A serving robot's skirt is a tall ABS shell, open at the top. This part closes it at the waist and steadies it on the mast. Datum: the skirt's axis at its top edge.

- Skirt opening: an oval about 202 × 171 mm outside, with a 3 mm wall. Over the first 6 mm down it widens by about 0.7 mm a side and 0.5 mm in front and behind. The joint is never opened.
- Mast: 40 mm square, centred 35 mm behind the axis. The skirt may move 2 mm at most before it meets the mast.
- The skirt is lowered over the mast with this part in it. A cable connector, 16 mm wide and 28 mm deep, sits on each side of the mast and must pass.
- A kerb, 90 × 55 mm outside and centred on the mast, is bonded on top round the opening to keep spills out.
- Visible from outside at its edge.
- 300 a year.

The joint to the ABS shell is never opened, so I bond it, and ABS is the natural material: one adhesive suits both, and they expand alike. The oval outline and the stepped edge are routed from 8 mm plate, and the part is painted with the skirt.

The step does two jobs. A 2 mm lip covers the skirt's cut edge and sets the height. The 6 mm below it is a plug that enters the skirt, with 0.3 mm all round for adhesive at the skirt's edge, and holds the shell to its shape. The plug's side is straight and the skirt widens downward, so at the plug's foot the gap is about 1 mm at the sides and 0.8 mm in front and behind. The adhesive must fill that: a methacrylate does, a thin solvent cement doesn't.

The opening is a cross of two rectangles. One of 43 × 43 mm leaves the mast 1.5 mm a side, within the 2 mm allowed. The other, 78 × 31 mm, lets the connectors through with 3 mm to spare outside and 1.5 mm in front and behind. Both fit inside the kerb and leave it 6 mm to stand on all round. The plate is routed plug up, so every step is cut from one side.

The model, in OpenSCAD:

```openscad
// Waist plate. The skirt's upper bulkhead, made plug up; it steadies the skirt on the mast.
//
// z = 0 is the lip's outer face, 2 mm above the skirt's edge once fitted; +z then points down, and +y to the rear.

$fn = 96;

WALL = 3;
DRAFT = 3;
BULKHEAD = 8;
BULKHEAD_LIP = 2;
BOND = 0.3;
WAIST = [100.132, 84.981, 2.4827];  // the skirt's half width, half depth and roundness at the waist
WAIST_INSET = 0.994;  // the plan's inset at the waist for each mm under the skirt's skin
WAIST_WAY = [78, 31, 4];
MAST = 40;
MAST_Y = 35;
eps = 0.01;

// A point of the skirt's section, leaning in from the parting y = 0 by the draft.
function arch(a) =
    let (c = cos(a), s = sin(a), n = WAIST[2],
         rise = pow(abs(s), 2 / n),
         lean = tan(DRAFT) * WAIST[1])
    [(WAIST[0] - lean * rise) * sign(c) * pow(abs(c), 2 / n),
     WAIST[1] * sign(s) * rise];

// The skirt's whole plan at the waist.
module skirt_section(inset) {
    offset(delta = -inset * WAIST_INSET)
        polygon([for (a = [0:359]) arch(a)]);
}

module rounded_rectangle(width, depth, r) {
    offset(r = r)
        square([width - 2 * r, depth - 2 * r], center = true);
}

// The opening for the mast, and on both its sides for the harness with its connectors.
module mast_way() {
    translate([0, MAST_Y]) {
        rounded_rectangle(MAST + 3, MAST + 3, 4);
        rounded_rectangle(WAIST_WAY[0], WAIST_WAY[1], WAIST_WAY[2]);
    }
}

difference() {
    union() {
        linear_extrude(BULKHEAD_LIP)
            skirt_section(0);
        linear_extrude(BULKHEAD)
            skirt_section(WALL + BOND);
    }
    translate([0, 0, -eps])
        linear_extrude(BULKHEAD + 2 * eps)
            mast_way();
}
```
